- Inside a printer's base, this part props the deck near its front and anchors the screw that tightens a drive belt.
- Datum: on top of the machine bed, in the belt's mid-plane, on the line of the two bed screws; x right, y back, z up.
- Bed: 8 mm thick, M4 threads at x −18 and 24.
- Deck and guard: underside at z 41, held down by one M3 screw at x 0.
- Tension screw: M4, running front to back at x 11, z 11. Its head bears on this part's front.
- Loads: belt pull of about 140 N backward at the tension screw (two runs of 70 N at the drive's peak push), and 100 N down from a hand on the deck.
- Room: guard walls at x −25.5 and 31.5; front panel at y −15; belt bracket at y 7.
- Dry, indoors. Make 200 a year.

Seen from the front, the part is a flat outline, so it is cut by laser from 10 mm aluminium plate, then drilled and tapped in a jig.

The foot is 54 mm wide and 9 mm high, with 4.5 mm holes for the bed screws. An M4 × 16 then has 7 mm of thread in the 8 mm bed. The upright runs from x −7 to 17, wide enough for both the deck's thread at x 0 and the tension hole at x 11. Inner corners have 3 mm radii.

The belt pulls 11 mm above the bed: 140 × 11 = 1.54 N m. With the bed screws 5 mm from the tipping edge, each sees 154 N. Beside the tension hole 19.5 × 10 mm is left, where the hand's 100 N gives 0.5 MPa. The sizes come from the screws, not from strength.

The part in build123d (millimetres):

```python
"""Front post, drawn lying: x is right, y is up and z points to the front, from the part's rear face (y 5 from the datum)."""

from build123d import *

UP = (0, 0, 1)
REAR = (0, 1, 0)
PITCH = {2: 0.4, 2.5: 0.45, 3: 0.5, 4: 0.7, 5: 0.8, 6: 1}
CLEAR = {2: 2.2, 2.5: 2.7, 3: 3.4, 4: 4.5, 5: 5.5, 6: 6.6}
BASE_H = 72
FOOT_H = 8
CHANNEL_H = 9
SHELL_T = 1.5
PAN_T = 2
BED_T = 8
BED_Z = FOOT_H + CHANNEL_H + PAN_T
BED_TOP = BED_Z + BED_T
CHANNEL_Z = FOOT_H + BASE_H - CHANNEL_H
EAR_H = 9
IDLER_SLEEVE_L = 14
IDLER_X0 = -24
IDLER_X1 = 30
IDLER_POST_T = 8
IDLER_SCREW_XS = (-18, 24)
TENSION_X, TENSION_Z = IDLER_SLEEVE_L / 2 + IDLER_POST_T / 2, 11
POST_X0, POST_X1, POST_T = -7, 17, 10
POST_H = CHANNEL_Z - 2 * SHELL_T - BED_TOP


def at(point, out=UP, x=None):
    """A place whose z axis points out of the face that it lies on."""
    return Location(Plane(origin=point, x_dir=x, z_dir=out))


def on(points, z, out=UP):
    return [at((x, y, z), out) for x, y in points]


def spun(*profile):
    """A solid of revolution about z, from (radius, z) corners."""
    with BuildPart() as solid:
        with BuildSketch(Plane.XZ):
            Polygon(*profile, align=None)
        revolve(axis=Axis.Z)
    return solid.part


def cut(places, form):
    with Locations(*places):
        add(form, mode=Mode.SUBTRACT)


def drill(places, d, depth):
    cut(places, spun((0, 0), (d / 2, 0), (d / 2, -depth), (0, -depth)))


def tap(places, d, depth):
    """A blind thread, drilled three pitches deeper."""
    core, floor = (d - PITCH[d]) / 2, depth + 3 * PITCH[d]
    cut(places, spun((0, 0), (d / 2, 0), (d / 2, -depth), (core, -depth), (core, -floor), (0, -floor - 0.6 * core)))


with BuildPart() as post:
    with BuildSketch() as outline:
        Polygon((IDLER_X0, 0), (IDLER_X1, 0), (IDLER_X1, EAR_H), (POST_X1, EAR_H), (POST_X1, POST_H), (POST_X0, POST_H), (POST_X0, EAR_H), (IDLER_X0, EAR_H), align=None)
        fillet([v for v in outline.vertices() if POST_X0 - 1 < v.X < POST_X1 + 1], 3)
    extrude(amount=POST_T)
    drill(on([(TENSION_X, TENSION_Z)], POST_T), CLEAR[4], POST_T)
    drill([at((x, EAR_H, POST_T / 2), REAR) for x in IDLER_SCREW_XS], CLEAR[4], EAR_H)
    tap([at((0, POST_H, POST_T / 2), REAR)], 3, 8)

result = post.part
```
